- Closes one open end of a sheet-metal connector box at the foot of an industrial robot. The box has two such ends.
- Measured over its walls, the box is 570 mm wide and 150 mm deep at this end. Datum: the edge of the box wall, at the middle of the opening.
- On the side away from the robot, the wall ends in two flanges, each 34 mm wide. A connection plate, 3.04 mm thick, lies on them and closes the box between them. It stands 4 mm past the edge.
- Each 150 mm side wall has two M6 threads, 20 mm from the edge and 40 mm either side of the middle of the depth.
- A self-adhesive sponge strip, 12 x 6 mm, lies between lid and edge. It seals when squeezed by a third.
- Mica dust must stay out. The lid comes off for work on the plugs.
- No load but its own weight and a hand.
- 1,200 a year.

Two side threads in each wall suggest a shallow U that slips over the box. I cut it from 3.04 mm mild steel by laser and bend up two lips, which needs no tooling at 1,200 a year. Zinc plating protects it.

A lid 570 mm wide inside would be just as wide as the box outside. Folding holds each width only to about 0.5 mm, so some lids would jam. The inside is therefore 571 mm; the screws then draw the lips against the box walls. Square lips would tilt as they close the gap of 0.5 mm a side, 25.5 mm below the middle of the sheet, and arch the lid by 0.5 / 25.5 x 571 / 4 = 2.8 mm. The strip is squeezed by only 2 mm, so it would let dust in at the middle. Both lips are therefore folded 3 degrees past square: over the 20 mm from the edge to the screws they lean in by 1 mm, as much as the widest gap that folding leaves on a side. A push on the middle of the lid spreads them over the box. The model shows them square, as the box holds them. Each lip is 40 mm high. The sponge strip must go from 6 to 4 mm, so the lid's outer face stands 4 + 3.04 = 7.04 mm above the edge. The holes therefore sit 27.04 mm below that face, level with the threads. They are 6.6 mm wide, which leaves some play for pressing the lid down before the screws are tightened.

Between the flanges, over 570 - 2 x 34 = 502 mm, the wall has no edge to squeeze the strip. Under a lid just as deep as the box, 150 mm, the strip would only touch the connection plate's inner face there, and let dust in. The lid is therefore 153 mm deep: on the plate's side it reaches 3 mm further, over the plate's edge, and the strip with it. I ask the plate's designer to cut the plate back by 4 mm at each end, from 182 to 174 mm, flush with the wall's edge. The lid depends on this, as a plate that stands 4 mm past the edge leaves the strip no room. The plate's edge then squeezes the strip as the wall's does. The lid is alike left and right, so one piece fits both ends of the box.

The part in build123d (millimetres):

```python
"""Box lid. z = 0 is its outer face, 7.04 mm outside the edge of the box wall, and z runs into the box; x runs along the width and y along the depth, from the middle of the box toward the connection plate."""

import math
from typing import NamedTuple
from build123d import *

SHEET = 3.04
CLEAR = {3: 3.4, 4: 4.5, 5: 5.5, 6: 6.6, 8: 9, 10: 11, 12: 13.5, 16: 17.5}
CENTRE = (0, 0)


def polar(r, angle, centre=CENTRE):
    return centre[0] + r * math.cos(math.radians(angle)), centre[1] + r * math.sin(math.radians(angle))


BOX_FRONT = -440
BOX_REAR = -590
BOX_WIDTH = 570


def spot(axis, level, u, v):
    """The point at a level along an axis; u and v are the other two coordinates, in the order x, y, z."""
    return Vector({"X": (level, u, v), "Y": (u, level, v), "Z": (u, v, level)}[axis[-1]])


def heading(way):
    return spot(way, -1 if way[0] == "-" else 1, 0, 0)


def face_at(way, level, place=CENTRE):
    return Plane(spot(way, level, *place), x_dir=spot(way, 0, 1, 0), z_dir=heading(way))


def arcs_of(outline, inset=0.0):
    """Each circle of an outline as (centre, radius, first angle, sweep)."""
    normals = []
    for (u0, v0, r0), (u1, v1, r1) in zip(outline, [*outline[1:], outline[0]]):
        normals.append(math.degrees(math.atan2(v1 - v0, u1 - u0) - math.acos((r0 - r1) / math.hypot(u1 - u0, v1 - v0))))
    return [((u, v), r - inset, a, (b - a) % 360 - 360 * (r < 0)) for (u, v, r), a, b in zip(outline, [normals[-1], *normals], normals)]


def sketch_of(axis, level, outline, inset=0.0):
    if len(outline) == 1:
        return Face(Wire.make_circle(outline[0][2] - inset, face_at(axis, level, outline[0][:2])))
    arcs = [[spot(axis, level, *polar(r, a + sweep * t, c)) for t in (0, 0.5, 1)] for c, r, a, sweep in arcs_of(outline, inset)]
    return Face(Wire([e for arc, after in zip(arcs, [*arcs[1:], arcs[0]]) for e in (Edge.make_three_point_arc(*arc), Edge.make_line(arc[2], after[0]))]))


def prism(axis, outline, low, high, inset=0.0):
    return Solid.extrude(sketch_of(axis, low, outline, inset), spot(axis, high - low, 0, 0))


def cutters(features):
    return [solid for feature in features for solid in feature.solids()]


class Folded(NamedTuple):
    """A strip, centred on y, whose outer face runs through corners (x, z), turning left. holes: (leg, outline in the distance from that leg's first corner and y)."""

    path: list
    width: float
    holes: list
    drilled: list = ()
    radius: float = 4

    def leg(self, k):
        a, b = (Vector(x, 0, z) for x, z in self.path[k : k + 2])
        return Plane(a, x_dir=b - a, z_dir=(b - a).cross(Vector(0, 1, 0)))

    def solid(self):
        normals = [self.leg(k).z_dir for k in range(len(self.path) - 1)]
        mitres = [(a + b) * (SHEET / (1 + a.dot(b))) for a, b in zip([normals[0], *normals], [*normals, normals[-1]])]
        inner = [(x + m.X, z + m.Z) for (x, z), m in zip(self.path, mitres)]
        with BuildPart() as part:
            with BuildSketch(Plane.XZ) as section:
                with BuildLine():
                    Polyline(*self.path, *inner[::-1], close=True)
                make_face()
                for points, r in ((self.path, self.radius + SHEET), (inner, self.radius)):
                    fillet([section.vertices().sort_by_distance((*p, 0))[0] for p in points[1:-1]], r)
            extrude(amount=self.width / 2, both=True)
            add([*(self.leg(k) * prism("Z", hole, -1, SHEET + 1) for k, hole in self.holes), *cutters(self.drilled)], mode=Mode.SUBTRACT)
        return part.part


BOX_DEPTH = BOX_FRONT - BOX_REAR
LID_PLAY, LID_REACH = 1, 3  # wider inside than the box; further out on the plate's side, over its edge
LID_HALF, LID_LIP = (BOX_WIDTH + LID_PLAY) / 2 + SHEET, 40  # the lips are folded 3 degrees past square, and drawn as the box holds them
LID_RISE = 4 + SHEET
LID_HOLE = LID_LIP - LID_RISE - 20
BOX_LID = Folded(
    [(-LID_HALF, LID_LIP), (-LID_HALF, 0), (LID_HALF, 0), (LID_HALF, LID_LIP)],
    BOX_DEPTH + LID_REACH,
    [(leg, [(s, y - LID_REACH / 2, CLEAR[6] / 2)]) for leg, s in ((0, LID_HOLE), (2, LID_LIP - LID_HOLE)) for y in (-40, 40)],
)

def make_box_lid():
    """The strip is centred on y; the lid is moved so that its holes are centred on the box."""
    return Pos(0, LID_REACH / 2, 0) * BOX_LID.solid()

result = make_box_lid()
```
